The rim carries a solid 250 mm tyre on the driven wheel of a 75 kg outdoor robot; 120 a year are wanted. Measure outward from the tyre's middle plane. The hub offers a seat 76 mm across at +7 mm, a 40 mm spigot 13 mm long, and four M6 threads on a 58 mm circle. From inboard, a bearing housing of 60 mm diameter reaches to -9 mm. The tyre can't be split: its bore is 146 mm when free and 46 mm wide, and it must be stretched and squeezed so that it doesn't creep. A separate flat ring, 128 to 162 mm across and held by six M4 screws on a 140 mm circle, will close its inboard side. Shocks reach 970 N and the drive torque 28 N m, in rain and grit.

For the tyre to go on whole, one side of the seat must be plain. So only the outboard flange, 162 mm across and 4 mm thick, belongs to the rim, and the ring closes the other side. The seat is 150 mm, which stretches the tyre by 4 mm, and 44 mm wide, which squeezes it by 2.

The disc is 6 mm thick and sits at +7 to +13 mm, against the hub. This leaves the inside open for the bearing housing. The seat's wall is 11 mm, as the M4 threads need metal on both sides. At 28 N m each M6 screw passes 28 / (4 × 0.029) = 241 N, which friction under its head can carry. Four curved slots lighten the disc.

A casting would need a pattern and the same turning afterwards, so I turn the rim from solid 6061, then tumble and powder coat it. The bore, both faces of the disc out to 76 mm across and the M4 threads are masked: a coat of only 0.06 mm would narrow the bore to 39.88 mm, too tight for the spigot, and paint under the M6 screws would settle and slacken them.

CAD program (CadQuery, mm):

```python
"""Rim."""

import math

import cadquery as cq

RIM_SEAT_D, RIM_D, RIM_HALF, RIM_LIP, RIM_DISC, RIM_PCD, RING_PCD = 150, 162, 22, 4, (7, 13), 58, 140
PITCH = {4: 0.7}
CLEAR = {6: 6.6}


def ring_of(count, d, z=0, start=45):
    return cq.Workplane("XY", origin=(0, 0, z)).polarArray(d / 2, start, 360, count)


def tapped(body, count, d, z, m, depth):
    """Blind threads, drilled three pitches deeper."""
    threads = ring_of(count, d, z, start=0).circle(m / 2).extrude(depth)
    drills = ring_of(count, d, z, start=0).circle((m - PITCH[m]) / 2).extrude(depth + 3 * PITCH[m])
    return body.cut(threads).cut(drills)


def rim_slot(r, width, half_angle, z0, z1):
    """An arc slot with round ends, centred on +X."""
    c, s = math.cos(math.radians(half_angle)), math.sin(math.radians(half_angle))
    inner, outer, end = r - width / 2, r + width / 2, width / 2
    return (
        cq.Workplane("XY", origin=(0, 0, z0))
        .moveTo(inner * c, -inner * s)
        .threePointArc((inner, 0), (inner * c, inner * s))
        .threePointArc((r * c - end * s, r * s + end * c), (outer * c, outer * s))
        .threePointArc((outer, 0), (outer * c, -outer * s))
        .threePointArc((r * c - end * s, -r * s - end * c), (inner * c, -inner * s))
        .close()
        .extrude(z1 - z0)
    )


(z0, z1), lip = RIM_DISC, RIM_HALF + RIM_LIP

# (diameter, z)
points = [
    (41, z0), (128, z0), (128, -RIM_HALF), (RIM_SEAT_D - 2, -RIM_HALF),
    (RIM_SEAT_D, 1 - RIM_HALF), (RIM_SEAT_D, RIM_HALF), (RIM_D, RIM_HALF), (RIM_D, lip),
    (144, lip), (132, z1), (40, z1), (40, z0 + 0.5),
]
profile = (
    cq.Sketch()
    .polygon([(d / 2, z) for d, z in [*points, points[0]]])
    # both corners of the disc and the inner corner of the lip
    .vertices(cq.selectors.BoxSelector((63, z0 - 1, -1), (73, lip + 1, 1)))
    .fillet(3)
    .reset()
    # the outer corner of the lip
    .vertices(">X and >Y")
    .fillet(2)
    .reset()
)

rim = cq.Workplane("XZ").placeSketch(profile).revolve(360, (0, 0, 0), (0, 1, 0))
rim = rim.cut(ring_of(4, RIM_PCD, z0).circle(CLEAR[6] / 2).extrude(z1 - z0))

slot = rim_slot(50, 10, 18, z0, z1)
for k in range(4):
    rim = rim.cut(slot.rotate((0, 0, 0), (0, 0, 1), 90 * k))

rim = tapped(rim, 6, RING_PCD, -RIM_HALF, 4, 10)

result = rim
```
